Design the rotating hub of a driven wheel on a 21 t carrier. It turns on a fixed stub axle and joins the drive gear to the wheel. Positions run along the axle, from the axle block's end face.

- Two taper roller bearings 30212, outer rings 110 mm. The backs of those rings face each other, at 128.75 and 185 mm.
- Gear: 125 mm bore, its outer face at 65, six M10 screws on a 148 mm circle coming from the block's side.
- Shaft seal for a 170 mm track, from 71.6 to 83.6 mm.
- Wheel: its inner face at 195, bore 120, disc 25 mm thick, eight M12 screws on a 145 mm circle from outside.
- A cap presses into the outer end's 110 mm bore.
- Load: 47.6 kN radial at worst, 900 N m peak. Grease inside, dust outside.
- 48 a year.

Everything here must run true to the bearings, so the hub is turned from C45 in two chuckings. At 48 a year, bar costs less trouble than a forging.

The body is 170 mm across, which lets the seal run directly on it; that track is ground. Grinding alone is not enough: C45 as turned has about 200 HB, and with dust outside the lip would wear a groove in it. So the track is induction hardened to 55 HRC, 2 mm deep, from 69 to 87 mm, before it is ground. This is done on the roughed blank, ahead of the two chuckings that finish it, so that the heat can't pull the bearing seats out of round. The gear's threads, cut afterwards, pass 6 mm under the track, in soft steel. Both ends are bored to 109.94 mm for a press fit on the bearing rings. Between them a 100 mm waist leaves two shoulders, 56.25 mm apart, which take the rings' backs.

Gear and wheel are each centred by a spigot and driven by friction. The gear sits on a 124.96 mm spigot, 10 mm long, against the face at 65. The wheel sits on one of 119.96 mm against the face at 195; it ends at 217, inside the disc. At 900 N m the gear's screw circle sees 12 kN. Six M10 at about 25 kN each hold 22 kN with friction 0.15. The threads are 18 mm deep for M10 and 24 mm for M12.

CAD program (FreeCAD, mm):

```python
"""Wheel hub."""

import math
import FreeCAD as App
import Part
from FreeCAD import Vector

PITCH = {3: 0.5, 4: 0.7, 5: 0.8, 6: 1, 8: 1.25, 10: 1.5, 12: 1.75, 16: 2}
TAP_DRILL = {3: 2.5, 4: 3.3, 5: 4.2, 6: 5, 8: 6.8, 10: 8.5, 12: 10.2, 16: 14}
SLIP = 0.04
INNER_BEARING_Z, OUTER_BEARING_Z = 105, 185
GEAR_Z = 33
GEAR_W = 32
GEAR_BORE = 125
GEAR_BOLTS = (148, 6)
HUB_D, HUB_SPIGOT_L, HUB_WAIST, HUB_FACE, HUB_PILOT, HUB_END = 170, 10, 100, 195, 120, 217
WHEEL_BOLTS = (145, 8)
BEARING_OD = 110  # outside diameter
BEARING_T = 23.75  # width in all, back to back
UP, DOWN = Vector(0, 0, 1), Vector(0, 0, -1)


def circle_of(d, count, z):
    turns = [math.radians(360 * k / count) for k in range(count)]
    return [Vector(d / 2 * math.cos(a), d / 2 * math.sin(a), z) for a in turns]


def holes(points, d, depth, way):
    return [Part.makeCylinder(d / 2, depth, p, way) for p in points]


def tapped(points, size, depth, way):
    """Blind threads, drilled three pitches deeper."""
    return holes(points, size, depth, way) + holes(points, TAP_DRILL[size], depth + 3 * PITCH[size], way)


def chamfered(section):
    """Corners, in the XZ plane, of a turned section that is given as (diameter, z) or (diameter, z, chamfer)."""
    points, corners = [Vector(s[0] / 2, 0, s[1]) for s in section], []
    for k, s in enumerate(section):
        ways = [(points[j % len(points)] - points[k]).normalize() * s[2] for j in (k - 1, k + 1)] if len(s) > 2 else [Vector()]
        corners += [points[k] + w for w in ways]
    return corners


def turned(section):
    corners = chamfered(section)
    profile = Part.Face(Part.makePolygon(corners + corners[:1]))
    return Part.makeSolid(profile.revolve(Vector(0, 0, 0), Vector(0, 0, 1), 360).Shells[0])


HUB_START, HUB_SHOULDER = GEAR_Z + GEAR_W - HUB_SPIGOT_L, GEAR_Z + GEAR_W
CUP_SEAT = BEARING_OD - 0.06  # P7
# The seal's track on HUB_D, from 69 to 87, is induction hardened to 55 HRC, 2 deep, on the roughed blank, and ground last
WHEEL_HUB_SECTION = [(CUP_SEAT, HUB_START, 1), (GEAR_BORE - SLIP, HUB_START, 1), (GEAR_BORE - SLIP, HUB_SHOULDER), (HUB_D, HUB_SHOULDER, 1), (HUB_D, HUB_FACE, 2),
                     (HUB_PILOT - SLIP, HUB_FACE), (HUB_PILOT - SLIP, HUB_END, 1), (CUP_SEAT, HUB_END, 1), (CUP_SEAT, OUTER_BEARING_Z), (HUB_WAIST, OUTER_BEARING_Z),
                     (HUB_WAIST, INNER_BEARING_Z + BEARING_T), (CUP_SEAT, INNER_BEARING_Z + BEARING_T)]

hub = turned(WHEEL_HUB_SECTION)
hub = hub.cut(tapped(circle_of(*GEAR_BOLTS, HUB_SHOULDER), 10, 18, UP))
hub = hub.cut(tapped(circle_of(*WHEEL_BOLTS, HUB_FACE), 12, 24, DOWN))

result = hub.removeSplitter()
Part.show(result)
```
